A filament spool, 120 mm across, 45 mm wide and 0.34 kg when full, lies on two parallel rollers and is turned only by the pull of the filament. Each roller runs in two 6 x 13 x 5 mm ball bearings that drop into pockets 6 mm deep in a stand, whose inner faces are 54 mm apart. The rollers' axes are 84 mm apart and 11.5 mm above the floor. The spool mustn't wander sideways into the stand. 240 rollers a year.

The spool presses on each roller with only about 2 N, so strength doesn't matter; light running and a clean shape do. Acetal turns well, and the whole roller comes from one bar with no separate shaft.

The body is 12 mm in diameter and 53 mm long, which leaves 0.5 mm to the stand at each end. Rims 20 mm across and 3 mm wide leave 47 mm between them, so the spool has 1 mm of play a side. They also pass 1.5 mm above the floor.

Each end steps down to an 8 mm shoulder, 1 mm long, then to a 6 mm journal for the bearing. The shoulder touches only the inner ring, so the roller's face can't rub on the outer one. Chamfers of 0.5 mm help the bearings on.

The model, in CadQuery:

```python
"""Spool roller. Runs on two ball bearings; its rims keep the spool from wandering"""

import cadquery as cq

LEAD_IN = 0.5
SPOOL_W = 45
STAND_W = 70
CHEEK_T = 8
ROLLER_D = 12
SHOULDER_D = 8
SHOULDER_L = 1
JOURNAL_D = 6
JOURNAL_L = 5


def barrel(d, z0, z1):
    return cq.Workplane("XY").workplane(offset=z0).circle(d / 2).extrude(z1 - z0)


ROLLER_L = STAND_W - 2 * CHEEK_T - 1
RIM_D, RIM_W = ROLLER_D + 8, (ROLLER_L - SPOOL_W - 2) / 2

result = (
    barrel(JOURNAL_D, -SHOULDER_L - JOURNAL_L, ROLLER_L + SHOULDER_L + JOURNAL_L)
    .edges("%CIRCLE")
    .chamfer(LEAD_IN)
    .union(barrel(SHOULDER_D, -SHOULDER_L, ROLLER_L + SHOULDER_L))
    .union(barrel(ROLLER_D, 0, ROLLER_L))
    .union(barrel(RIM_D, 0, RIM_W))
    .union(barrel(RIM_D, ROLLER_L - RIM_W, ROLLER_L))
)
```
